On each wheel axle of the transfer car, a ring has to hold the outer bearing away from the wheel hub. The axle is 50 mm in diameter there, with an m6 fit. The hub's face and the near face of the bearing's inner ring are 8 mm apart. The bearing's outer ring, which stands still, starts at 70 mm diameter. The hub is 110 mm across; its 60 mm bore has a 1 mm chamfer and an 18 mm keyway. When the bearing is pressed home, up to 17 kN passes through the ring into the hub; in service it turns with both. The ring stands in the open gap between the hub and the axle box, outside the bearing's own seals, and gets no grease. We use 160 a year.

The ring must pass the press force and touch only parts that turn with it. I make it 66 mm outside, which keeps it 2 mm clear all round of the bearing's standing outer ring. The bore is 50.5 mm, so it slides over the m6 seat by hand and needs no press step of its own.

The tightest contact is at the hub, whose chamfered bore leaves only a ring from 62 to 65 mm diameter. Less the keyway that is about 270 mm², and 17 kN gives 63 MPa, so plain S235 is enough. The 8 mm length sets where the bearing sits, and both faces are turned square so that the inner ring isn't tilted.

Tube is the natural stock: most of the hole is already there, and the lathe only trues the bore, turns the outside and parts it off. The ring is drawn in bare steel, and an oil film wouldn't last in the open gap, so its finish must change to zinc plating, 8 µm thick; that adds less than 0.02 mm to its length, and the loose bore has room for it.

The model, in build123d:

```python
"""Wheel spacer."""

from build123d import *

LEAD_IN = 1
BEARING = (50, 90, 28)  # sealed spherical roller bearing BS2-2210-2RS
COLLAR_D, COLLAR_T = 66, 8


def half_section(*points):
    """The (radius, z) outline of a turned piece."""
    with BuildSketch(Plane.XZ) as section:
        Polygon(*points, align=None)
    return section.sketch


def tube_section(inside, outside, z0, z1, edge=LEAD_IN):
    r, big = inside / 2, outside / 2
    return half_section((r + edge, z0), (big - edge, z0), (big, z0 + edge), (big, z1 - edge), (big - edge, z1), (r + edge, z1), (r, z1 - edge), (r, z0 + edge))


with BuildPart() as piece:
    revolve(tube_section(BEARING[0] + 0.5, COLLAR_D, 0, COLLAR_T, 0.5), Axis.Z)

result = piece.part
```
